We need the shaft of a toy suction dart, three per toy, 300,000 a year. A soft cup is moulded over its head; it reaches 8 mm back along the shaft and adds 6 mm in front. The launcher's bore is 4.3 mm wide, and its muzzle lies 61 mm ahead of the loaded dart's tail. A spring pushes on the tail with 6 N and gives the dart about 0.055 J. A sprung latch plate, 2.4 mm thick, holds it from 5.55 mm ahead of the tail, with its edge 1.4 mm from the dart's axis, and has to be pushed aside as the dart goes in. With its cup the dart must be at least 57 mm long, the cup must never come off, and children will bend and step on it.

The muzzle sets the length: 61 mm of bore and 8 mm of cup must not overlap, so the shaft is 74 mm long. That leaves 5 mm between muzzle and cup, and with its cup the dart measures 80 mm.

The shaft is 4 mm thick, 0.3 mm less than the bore. The tail tapers to 1.8 mm, which slips past the latch's edge at 1.4 mm from the axis, and the cone then pushes the plate aside. Behind it a groove 2.7 mm long and 2.7 mm in diameter takes the latch. Its square shoulder on the tail's side holds against the 6 N, and the other side slopes.

At the head, a neck 2.8 mm thick lies behind a full collar. The cup's material flows round it, but this lock alone doesn't keep the cup on. The collar stands only 0.6 mm over the neck, 6.4 mm² in all; the 90 N pull of EN 71-1 would press on it with 14 N/mm², and a soft cup stretches and slips off. The cup must therefore be moulded in a thermoplastic elastomer grade made to bond to polypropylene: over the roughly 100 mm² that it covers, the same pull is 0.9 N/mm².

Polypropylene bends without snapping. The mould parts along the axis, so groove and neck need no side cores.

The model, in CadQuery:

```python
"""Dart. It lies along X from its tail; the cone pushes the latch aside as it goes in."""

import cadquery as cq

DART_D, DART_L, DART_TAIL, GROOVE_D = 4, 74, 69, 2.8
LATCH_FROM = 74
LATCH_AT = LATCH_FROM + 0.55

groove = LATCH_AT - DART_TAIL
dart = (
    cq.Workplane("XY")
    .polyline([
        (0, 0),
        (0, 0.9),
        (4, DART_D / 2),
        (groove, DART_D / 2),
        (groove, GROOVE_D / 2 - 0.05),
        (groove + 2.7, GROOVE_D / 2 - 0.05),
        (groove + 3.3, DART_D / 2),
        (DART_L - 6, DART_D / 2),
        (DART_L - 5.6, 1.4),
        (DART_L - 2.4, 1.4),
        (DART_L - 2, DART_D / 2),
        (DART_L, DART_D / 2),
        (DART_L, 0),
    ])
    .close()
    .revolve(360, (0, 0, 0), (1, 0, 0))
)

result = dart
```
